In a servo's gear train this pinion turns with a thin wheel and drives the next one. Heights are from the thin wheel's underside.

- Thin wheel: steel C45, 0.8 mm thick, bore 3.5 mm, with a 0.2 mm countersink below. The two must never slip or part.
- Driven wheel: brass, 48 teeth, module 0.3, 25 degrees, no shift, centre 9.0 mm away, teeth from 1.1 to 2.1 mm.
- Thin wheel and pinion run freely on a 1.47 mm pin, greased.
- The next gear on the pin starts at 2.4 mm.
- Below, the pair turns on a brass bush, 4 mm across, whose top is at 0 mm; nothing may stand below the thin wheel's underside there.
- Torque 27 mN m at stall, about 4,000 rpm unloaded.
- Yearly need: 500,000.

A wheel 0.8 mm thick gives little length for a press fit, so I press the pinion lightly and stake it too. Its lower 0.8 mm is turned down to stub teeth of 3.54 mm, 0.04 mm over the bore. A ring punch then spreads them into the countersink.

That calls for a steel that flows: cold-drawn 304 spreads without splitting. The punch strikes on a 3.2 mm circle, outside the 2.85 mm tooth roots, so the 1.5 mm bore should stay free on its pin. A heavier press would risk closing it.

The centre distance gives 12 teeth, hobbed on a turned blank. The tooth force is 27 / 1.8 = 15 N, about 170 MPa at the root over the driven wheel's 1 mm face. At 2.35 mm long the pinion covers that wheel and stops 0.05 mm short of the next gear.

CAD program (FreeCAD, mm):

```python
"""First pinion. As staked. Cold-drawn 304 spreads without splitting, and is still harder than the two wheels that it meets."""

import math
import FreeCAD as App
import Part
from FreeCAD import Vector

STAGES = [(0.25, 12, 64, 0.3, 20), (0.3, 12, 48, 0, 25), (0.3, 12, 48, 0, 25), (0.4, 13, 42, 0, 25)]
BACKLASH = 0.035  # off each gear; it allows for moulded centres 0.05 off
BREAK = 0.15
PIN_BORE = 1.5
SMALL_SEAT = 3.5
STAKE, STAKE_RING_D = 0.2, 3.2  # the first pinion's stub teeth are spread into a countersink by a ring punch, which strikes outside their roots
STAKED_PRESS = 0.04  # that pinion is soft and thin-walled, so it is pressed lightly and its bore stays free on the pin
WHEEL_1_T = 0.8
PINION_1_L = 2.35


def pinion(stage):
    """Module, teeth, shift and pressure angle of a stage's pinion."""
    module, teeth, _, shift, angle = STAGES[stage - 1]
    return module, teeth, shift, angle


def tip_d(module, teeth, shift, _angle):
    return module * (teeth + 2 + 2 * shift)


def gear_outline(module, teeth, shift, angle):
    """Involute teeth, 2.25 modules deep, with a tooth on +x."""
    alpha = math.radians(angle)
    pitch, tip = module * teeth / 2, tip_d(module, teeth, shift, angle) / 2
    base, root = pitch * math.cos(alpha), tip - 2.25 * module
    thickness = module * (math.pi / 2 + 2 * shift * math.tan(alpha)) - BACKLASH
    foot = max(base, root)
    middle = (foot + tip) / 2

    def flank(r, side, tooth):
        roll = math.acos(min(base / r, 1))
        half = thickness / (2 * pitch) + math.tan(alpha) - alpha - math.tan(roll) + roll
        turn = 2 * math.pi * tooth / teeth + side * half
        return Vector(r * math.cos(turn), r * math.sin(turn), 0)

    edges = []
    for k in range(teeth):
        turn = 2 * math.pi * k / teeth
        crest = Vector(tip * math.cos(turn), tip * math.sin(turn), 0)
        if root < foot:
            edges.append(Part.makeLine(flank(root, -1, k), flank(foot, -1, k)))
        edges.append(Part.Arc(flank(foot, -1, k), flank(middle, -1, k), flank(tip, -1, k)).toShape())
        edges.append(Part.Arc(flank(tip, -1, k), crest, flank(tip, 1, k)).toShape())
        edges.append(Part.Arc(flank(tip, 1, k), flank(middle, 1, k), flank(foot, 1, k)).toShape())
        if root < foot:
            edges.append(Part.makeLine(flank(foot, 1, k), flank(root, 1, k)))
        edges.append(Part.makeLine(flank(root, 1, k), flank(root, -1, k + 1)))
    return Part.Face(Part.Wire(edges))


def half_section(points):
    """The section of a turned shape, from (diameter, height) points."""
    corners = [Vector(d / 2, 0, z) for d, z in points]
    return Part.Face(Part.makePolygon(corners + corners[:1]))


teeth = pinion(2)[1]
d, stub_d = tip_d(*pinion(2)), SMALL_SEAT + STAKED_PRESS

# The lower end is turned down to stub teeth, which bite into the plain bore of the wheel
section = half_section([
    (PIN_BORE, 0),
    (STAKE_RING_D - 2 * BREAK, 0),  # groove of the ring punch
    (STAKE_RING_D, BREAK),
    (STAKE_RING_D + 2 * BREAK, 0),
    (SMALL_SEAT + 2 * STAKE, 0),  # spread teeth
    (stub_d, STAKE - STAKED_PRESS / 2),
    (stub_d, WHEEL_1_T),
    (d + 1, WHEEL_1_T),
    (d + 1, PINION_1_L),
    (PIN_BORE, PINION_1_L),
])
blank = section.revolve(Vector(0, 0, 0), Vector(0, 0, 1), 360)
blank.rotate(Vector(0, 0, 0), Vector(0, 0, 1), 180 / teeth)  # the seam lies between two teeth

gear = gear_outline(*pinion(2)).extrude(Vector(0, 0, PINION_1_L))

result = gear.common(blank)
Part.show(result)
```
